Design the pull rod that runs the length of a razor's handle. Its datum is the centre of a 1.6 mm hole in the centre bar, and distances run toward the tail.

The bar is 1.9 mm thick, and its lower edge is 2.4 mm past the hole. The rod must hold it rigidly, in torque too. The blade drops over this joint through a 5 mm hole and must not catch on anything. The rod then slides in a 4.1 mm tube. From 53.4 mm it meets a drive sleeve with a slot of 4.1 x 2.9 mm, 3 mm long, then a 5.1 mm bore. The sleeve must push on a shoulder at 53.4 mm, but slide freely past it toward the tail without turning. A nut with an M2.5 thread seats against a second shoulder at 77.1 mm; nothing may pass 83 mm. The rod goes in from the head end, the nut from the tail.

The pull is 22 N, and a forced knob brings 0.3 N m. Wet use, 200,000 a year.

Because the rod goes in from the head and the blade drops over it, it has no head. It is drawn C260 rod, 4 mm across right up to its chamfered tip, which leaves the blade's hole 0.5 mm a side.

The tip is slotted 1.95 mm wide and 4.3 mm deep, and the bar's lower edge stands on the slot's floor. Both cheeks are punched 0.4 mm into the bar's hole. That needs ductile brass, and adds nothing outside the 4 mm.

Flats 2.8 mm apart are milled from 53.4 mm to the end of the full diameter. They keep the drive sleeve from turning, and the step where they begin is the shoulder it pushes on.

At 77.1 mm the rod drops to an M2.5 thread behind a 1.8 mm relief, 1.3 mm long, and ends at 82.1 mm. The relief is the weakest section in tension: 22 / 2.54 = 9 MPa. In torsion it is the slotted tip, which should be tried at 0.3 N m.

The model, in OpenSCAD:

```openscad
/*
Centre rod, as staked to the bar. Of one diameter where it passes the blade's centre hole.

The origin is the rod's tip, and z points toward the head: the centre of the bar's hole, the brief's datum, is at z = -1.9.
*/

$fn = 96;
eps = 0.01;

BLADE_SLOT_W = 2;
PLAY = 0.1; // running clearance
BAR_T = BLADE_SLOT_W - PLAY;
BAR_BOTTOM = -6.3;
STAKE_Z = -3.9;
STAKE_D = 1.6;
STAKE_H = 0.4;
STAKE_PLAY = 0.05;
BARREL_Z = -31.2;
BARREL_L = 33.5;
KNOB_Z = BARREL_Z - BARREL_L;
EDGE_BREAK = 0.3;
ROD_Z = -2;
ROD_D = 4;
ROD_FLATS = 2.8;
ROD_THREAD = 2.5;
ROD_THREAD_L = 5;
ROD_RELIEF_D = 1.8;
ROD_RELIEF_L = 1.3;
LOCK = 0.7;
KNOB_NECK_L = 5.2;
DRIVE_L = 15;
DRIVE_COLLAR_L = 1.5;
SPRING_L = 9;
NUT_BOSS_L = 1;
DRIVE_Z = KNOB_Z + KNOB_NECK_L + DRIVE_COLLAR_L;
NUT_Z = DRIVE_Z - DRIVE_L - SPRING_L;
ROD_FLATS_AT = DRIVE_Z + LOCK - ROD_Z;
ROD_SHOULDER = NUT_Z + NUT_BOSS_L - ROD_Z;
staked = true;

module turned_rod() {
    rotate_extrude()
        polygon([
            [0, 0],
            [ROD_D / 2 - EDGE_BREAK, 0],
            [ROD_D / 2, -EDGE_BREAK],
            [ROD_D / 2, ROD_SHOULDER],
            [ROD_RELIEF_D / 2, ROD_SHOULDER],
            [ROD_RELIEF_D / 2, ROD_SHOULDER - ROD_RELIEF_L],
            [ROD_THREAD / 2, ROD_SHOULDER - ROD_RELIEF_L],
            [ROD_THREAD / 2, ROD_SHOULDER - ROD_THREAD_L],
            [0, ROD_SHOULDER - ROD_THREAD_L],
        ]);
}

module flats_cut() {
    for (side = [1, -1])
        translate([-ROD_D, side * (ROD_FLATS + ROD_D) / 2 - ROD_D / 2, ROD_SHOULDER - eps])
            cube([2 * ROD_D, ROD_D, ROD_FLATS_AT - ROD_SHOULDER + eps]);
}

module bar_slot() {
    width = staked ? BAR_T : BAR_T + STAKE_PLAY;
    translate([-ROD_D, -width / 2, BAR_BOTTOM - ROD_Z])
        cube([2 * ROD_D, width, ROD_Z - BAR_BOTTOM + eps]);
}

module stake(across, side) {
    translate([0, side * (across / 2 - STAKE_H), STAKE_Z - ROD_Z])
        rotate([-90 * side, 0, 0])
            cylinder(d = STAKE_D, h = 2 * STAKE_H);
}

difference() {
    union() {
        difference() {
            turned_rod();
            flats_cut();
            bar_slot();
        }
        if (staked) // both cheeks are punched into the bar's hole
            for (side = [1, -1])
                stake(BAR_T, side);
    }
    if (staked)
        for (side = [1, -1])
            stake(ROD_D - PLAY, side);
}
```
